The oil case encloses our vacuum pump's stages, holds 0.7 L of oil and sheds heat into a 40 °C room. We build 3,000 a year.

x runs rearward from the bracket's face, y across (to the right as one looks rearward) and z up from the shaft.

- Bracket: M6 threads at y ±58, z 76 and −55; gasket 0.8 mm when squeezed.
- Inside: stages 92 mm wide, z −51 to 48, back to x 173.5; then a 52 mm rotating valve to x 190.5.
- Flat top at z 83: inlet tube 31.9 mm at (40, 22), M4 screws at y ±21.5 from it; the stages centre this tube, not the case. Exhaust baffle M20×1 at (85, −15), M3 screws at x ±18, oil returns at y ±18. Ballast tube 14 mm at (162.5, −20), M3 screws at y ±14. Filler M16×1.5 at (176, 26).
- Rear end: sight glass M27×1.5 at z 40; drain M10×1, low.

Stay within 170 mm width and above the base at z −75.

At 3,000 a year, a case with fins and this many seats suits die casting in A380. The die opens along the shaft, so the fins run that way too. Draft is 0.5° on the outer walls and fins and 0.7° on the core.

Side walls start at 4 mm and the end wall is 6 mm, leaving 3 mm behind the rotating valve. Eight fins a side stand 9.5 mm proud and add about 16 × 2 × 9.5 × 199 = 0.06 m², roughly doubling the area of the sides. The flange is 132 mm wide.

The roof is machined flat for its gaskets. Its inlet opening is 33 mm, which leaves the 31.9 mm tube free to centre itself in the stages. Glass and drain get spot faces, since an as-cast end isn't a sealing face.

The floor falls 2 mm from each side to a gutter in line with the drain. Core draft lifts it 193 × tan 0.7° = 2.4 mm towards the drain, so a little old oil stays at the front.

CAD program (FreeCAD, mm):

```python
"""Oil case.

Here x runs across and y up from the shaft, and z forward from the flange's face, 0.8 mm behind the bracket's.
The brief's (x, y, z) is thus (y, z, 0.8 - x) here.
"""

import FreeCAD as App
import Part
from FreeCAD import Vector
from math import radians, sqrt, tan

SQUEEZED = 0.8
PAPER = 0.5
CLEAR = {3: 3.4, 4: 4.5, 5: 5.5, 6: 6.6}
COARSE = {2.5: 0.45, 3: 0.5, 4: 0.7, 5: 0.8, 6: 1}
FRONT_T, FIRST_L, MIDDLE_T, SECOND_L, REAR_T = 18, 70, 28, 35, 22  # stage ratio 2
FRONT_X = -PAPER - FRONT_T
FIRST_X = FRONT_X - FIRST_L
MIDDLE_X = FIRST_X - MIDDLE_T
SECOND_X = MIDDLE_X - SECOND_L
REAR_X = SECOND_X - REAR_T
CASE_L, CASE_TOP, CASE_LOW, CASE_FLANGE, CASE_END = 199, 83, -67, 7, 6
CASE_HALF, CASE_CROWN, CASE_WALL, CASE_ROOF = 56, 50.5, 4, 4.5
FLOOR_FALL = 2
CASE_DRAFT, CORE_DRAFT = 0.5, 0.7
INNER_R = 0.005  # a sharp inner corner, which the draft opens into a cone
FINS, FIN_TOP, FIN_PITCH, FIN_REACH, FIN_T = 8, 64, 15.5, 65.5, 5.5
FIN_LOW, SHOULDER, FLANGE_WAIST = FIN_TOP - (FINS - 1) * FIN_PITCH, (40, 74.5), 62.5
CASE_SCREWS = [(u, v) for u in (-58, 58) for v in (76, -55)]
GLASS_V, GLASS_THREAD, GLASS_D, DRAIN_V, DRAIN_THREAD, DRAIN_D = 40, 27, 35, -56.5, 10, 14
SPOT_FACE = 0.3
GLASS_RECESS = 31
GLASS_GLAND = 1.2
INLET_X = -40
INLET_Y = 22
INLET_SCREWS = [(0, -21.5), (0, 21.5)]
SOCKET_D = 32
EXHAUST_X = -85
EXHAUST_Y = -15
CAN_SCREW_R = 18
CAN_SCREWS = [(-CAN_SCREW_R, 0), (CAN_SCREW_R, 0)]
CAN_DRAINS = [(0, -CAN_SCREW_R), (0, CAN_SCREW_R)]
MIST_THREAD = 20
BALLAST_X = REAR_X + REAR_T / 2
BALLAST_Y = -20
TUBE_D = 14
OVAL_SCREWS = [(0, -14), (0, 14)]
FILL_X = -176
FILL_Y = 26
FILL_THREAD = 16
UP = (0, 0, 1)
DOWN = (0, 0, -1)
FROM_TOP = (0, -1, 0)


def level(points, z):
    return [(u, v, z) for u, v in points]


def on_roof(x, y, offsets=((0, 0),)):
    return [(y + dy, CASE_TOP, x + dx + SQUEEZED) for dx, dy in offsets]


def pilot(d, depth, kind, pitch):
    """Diameter and depth of the drilled hole under a thread."""
    if kind == "tap":
        pitch = pitch or COARSE[d]
        return d - pitch, depth + 3 * pitch
    return d, depth


# name, places, along, d, depth, kind, pitch
CASE_HOLES = [("case screws", level(CASE_SCREWS, 0), DOWN, CLEAR[6], CASE_FLANGE + 1),
              ("sight glass seat", [(0, GLASS_V, -CASE_L)], UP, GLASS_D + 1, SPOT_FACE, "flat"),
              ("O-ring recess", [(0, GLASS_V, -CASE_L)], UP, GLASS_RECESS, SPOT_FACE + GLASS_GLAND, "flat"),
              ("drain seat", [(0, DRAIN_V, -CASE_L)], UP, DRAIN_D + 1, SPOT_FACE, "flat"),
              ("sight glass", [(0, GLASS_V, -CASE_L)], UP, GLASS_THREAD, CASE_END + 3, "tap", 1.5),
              ("drain", [(0, DRAIN_V, -CASE_L)], UP, DRAIN_THREAD, CASE_END + 3, "tap", 1),
              ("inlet opening", on_roof(INLET_X, INLET_Y), FROM_TOP, SOCKET_D + 1, 7, "flat"),
              ("inlet screws", on_roof(INLET_X, INLET_Y, INLET_SCREWS), FROM_TOP, 4, 9, "tap"),
              ("exhaust opening", on_roof(EXHAUST_X, EXHAUST_Y), FROM_TOP, MIST_THREAD, 9, "tap", 1),
              ("oil return holes", on_roof(EXHAUST_X, EXHAUST_Y, CAN_DRAINS), FROM_TOP, 2.5, 8),
              ("canister and ballast screws", on_roof(EXHAUST_X, EXHAUST_Y, CAN_SCREWS) + on_roof(BALLAST_X, BALLAST_Y, OVAL_SCREWS), FROM_TOP, 3, 9, "tap"),
              ("ballast opening", on_roof(BALLAST_X, BALLAST_Y), FROM_TOP, TUBE_D + 0.5, 8),
              ("filler", on_roof(FILL_X, FILL_Y), FROM_TOP, FILL_THREAD, 10, "tap", 1.5)]


def drill(part, places, along, d, depth, kind="drill", pitch=None):
    pilot_d, pilot_depth = pilot(d, depth, kind, pitch)
    tool = Part.makeCylinder(pilot_d / 2, pilot_depth)
    if kind != "flat":
        point = pilot_d / 2 * tan(radians(20))
        tool = tool.fuse(Part.makeCone(pilot_d / 2, 0, point, Vector(0, 0, pilot_depth)))
    if kind == "tap":
        tool = tool.fuse(Part.makeCylinder(d / 2, depth)).removeSplitter()
    turn = App.Rotation(Vector(0, 0, 1), Vector(*along))
    for place in places:
        part = part.cut(tool.transformed(App.Placement(Vector(*place), turn).toMatrix()))
    return part


def rounded(corners, z=0, inset=0):
    """An outline of corners (x, y, radius), counterclockwise, with its sides moved in by inset."""
    points = [Vector(x, y, z) for x, y, r in corners]
    arcs = []
    for i, (x, y, r) in enumerate(corners):
        u = (points[i] - points[i - 1]).normalize()
        v = (points[(i + 1) % len(points)] - points[i]).normalize()
        sine, cosine = u.cross(v).z, u.dot(v)
        corner = points[i] + Vector(0, 0, 1).cross(u + v) * (inset / (1 + cosine))
        r = max(r - inset, 0) if sine > 0 else r + inset
        reach = r * abs(sine) / (1 + cosine)
        start, end = corner - u * reach, corner + v * reach
        middle = corner + (v - u).normalize() * (r / sqrt((1 + cosine) / 2) - r)
        if arcs and (start - arcs[-1][2]).Length < 1e-6:  # two quarters make one round end
            arcs[-1] = (arcs[-1][0], start, end)
        else:
            arcs.append((start, middle, end))
    edges = []
    for i, (start, middle, end) in enumerate(arcs):
        edges.append(Part.LineSegment(arcs[i - 1][2], start).toShape())
        if (end - start).Length > 1e-6:
            edges.append(Part.Arc(start, middle, end).toShape())
    return Part.Wire(edges)


def drafted(corners, length, taper):
    """A solid from z = 0 down, narrowing by the taper."""
    end = rounded(corners, -length, length * tan(radians(taper)))
    return Part.makeLoft([rounded(corners), end], True, True)


def case_room():
    upper, lower = FIN_TOP + FIN_T / 2 - CASE_WALL, FIN_LOW - FIN_T / 2 + CASE_WALL
    crown, side, floor = CASE_CROWN - CASE_WALL, CASE_HALF - CASE_WALL, CASE_LOW + CASE_WALL
    half = [(crown, floor + FLOOR_FALL, 0), (crown, lower - 3, INNER_R), (side, lower, 0),
            (side, upper, 0), (crown, upper + 4, INNER_R), (crown, CASE_TOP - CASE_ROOF, 0)]
    room = drafted(both_sides(half) + [(0, floor, 0)], CASE_L - CASE_END, CORE_DRAFT)
    return room.makeFillet(1, [e for e in room.Edges if e.BoundBox.ZMin < -1])


def both_sides(half):
    return half + [(-u, *rest) for u, *rest in reversed(half)]


def flange_outline(top):
    """It is waisted between the screws, so that the fins run on over it."""
    side = FIN_REACH + 0.5
    half = [(side, CASE_LOW - 1), (side, FIN_LOW + 1), (FLANGE_WAIST, FIN_LOW + 4), (FLANGE_WAIST, FIN_TOP - 4), (side, FIN_TOP - 1), (side, top)]
    return both_sides([(u, v, 2) for u, v in half])


def finned_outline(top):
    """A broad middle with fins between a narrower crown and sump."""
    half = [(CASE_CROWN, CASE_LOW, 0), (CASE_CROWN, FIN_LOW - FIN_T / 2 - 3, INNER_R)]
    for k in range(FINS - 1, 0, -1):
        low = FIN_TOP - k * FIN_PITCH - FIN_T / 2
        high = low + FIN_T
        half += [(CASE_HALF, low, 0.8), (FIN_REACH, low, FIN_T / 2), (FIN_REACH, high, FIN_T / 2), (CASE_HALF, high, 0.8)]
    # the top fin's back slopes up to the crown
    tip = FIN_TOP + 2
    back = tip + (SHOULDER[1] - tip) * (FIN_REACH - CASE_CROWN) / (FIN_REACH - SHOULDER[0])
    half += [(CASE_HALF, FIN_TOP - FIN_T / 2, 0.8), (FIN_REACH, FIN_TOP - FIN_T / 2, 2.5), (FIN_REACH, tip, 2.5),
             (CASE_CROWN, back, INNER_R), (CASE_CROWN, top, 0)]
    return both_sides(half)


def case_outside():
    body = drafted(finned_outline(CASE_TOP + 3), CASE_L, CASE_DRAFT)
    flange = drafted(flange_outline(CASE_TOP + 3), CASE_FLANGE, 1.5)
    above = Part.makeBox(200, 10, CASE_L + 2, Vector(-100, CASE_TOP, -CASE_L - 1))
    return body.fuse(flange).removeSplitter().cut(above)


case = case_outside().cut(case_room())
for name, *hole in CASE_HOLES:
    case = drill(case, *hole)

result = case.removeSplitter()
Part.show(result)
```
